One plate joins a small lifting head to the carriage below it. Datum: the lead screw's axis on the carriage's flat top; x forward, y sideways, mm.

- Carriage: 54 in x, 70 in y, M4 threads at (±20, ±25).
- Column: stands on the plate from x -30 to -6, 28 wide, M4 threads in its foot at (-26, ±10).
- Lead screw: runs at its foot in a flanged ball bearing, 9 across and 4 wide. The flange, 10.3 x 1, lies in a recess in the carriage. The bearing must hold 119 N upward.
- The slider comes down between the screws and uses this plate as its lower stop.
- A stalled lift puts a tipping moment of 6.1 N m on the column.

The plate lies flat on the carriage, so the two column screws are countersunk from below. The four carriage screws are countersunk from above, which keeps their heads out of the slider's way.

The plate is 6061, 58 x 70 mm and 4 mm thick. It reaches back to x = -31 to carry the column's whole foot. The tipping moment bends it. With two countersinks taken off its width, the stress is 6 × 6,100 / (51.8 × 4²) = 44 MPa, well within the alloy's strength.

The bearing is pressed into an 8.99 mm seat from below. Its flange then bears on the plate's underside, so an upward thrust goes into solid metal and not into the press fit. A 12.5 mm spot face, 1 mm deep, leaves the seat 3 mm long, the same as the bearing's body.

It is milled from both faces and painted black. The bearing's seat is masked first, as a coat of paint is thicker than the 0.015 mm that its fit allows.

CAD program (CadQuery, mm):

```python
"""Head plate."""

import cadquery as cq

SIDES = (-1, 1)
CLEARANCE = {2: 2.4, 3: 3.4, 4: 4.5, 5: 5.5}
COUNTERSINK = {3: 6.9, 4: 9.1}
LEAD_IN = 0.3
PORTS = [(s * 10, 4) for s in SIDES]
SMALL_BEARING = (4, 9, 4)
BEARING_SEAT = 8.99
CARRIAGE_L = 70
CARRIAGE_W = 54
CARRIAGE_HOLES = [(i * 25, s * 20) for i in (-1, 0, 1) for s in SIDES]
SCREW_W = 30
HEAD_PLATE_X, HEAD_PLATE_T, PLATE_CORNER = (-31, CARRIAGE_W / 2), 4, 2
HEAD_SCREWS = [(v, u) for u, v in CARRIAGE_HOLES if u]
COLUMN_SCREWS = [(w - SCREW_W, v) for v, w in PORTS]
BEARING_FLANGE_T = 1
SPOT_FACE = 12.5  # round the screw's foot

head = (
    cq.Workplane("XY")
    .moveTo(sum(HEAD_PLATE_X) / 2, 0)
    .rect(HEAD_PLATE_X[1] - HEAD_PLATE_X[0], CARRIAGE_L)
    .extrude(HEAD_PLATE_T)
    .edges("|Z")
    .fillet(PLATE_CORNER)
)
head = (
    head.faces(">Z")
    .workplane(origin=(0, 0, 0))
    .pushPoints(HEAD_SCREWS)
    .cskHole(CLEARANCE[4], COUNTERSINK[4], 90)
)
head = (
    head.faces("<Z")
    .workplane(origin=(0, 0, 0))
    .pushPoints(COLUMN_SCREWS)
    .cskHole(CLEARANCE[4], COUNTERSINK[4], 90)
)
head = (
    head.faces("<Z")
    .workplane(origin=(0, 0, 0))
    .cskHole(BEARING_SEAT, BEARING_SEAT + 2 * LEAD_IN, 90)  # N7 seat of an F684 bearing
)
head = (
    head.faces(">Z")
    .workplane(origin=(0, 0, 0))
    .circle(SPOT_FACE / 2)
    .cutBlind(SMALL_BEARING[2] - BEARING_FLANGE_T - HEAD_PLATE_T)
)

result = head
```
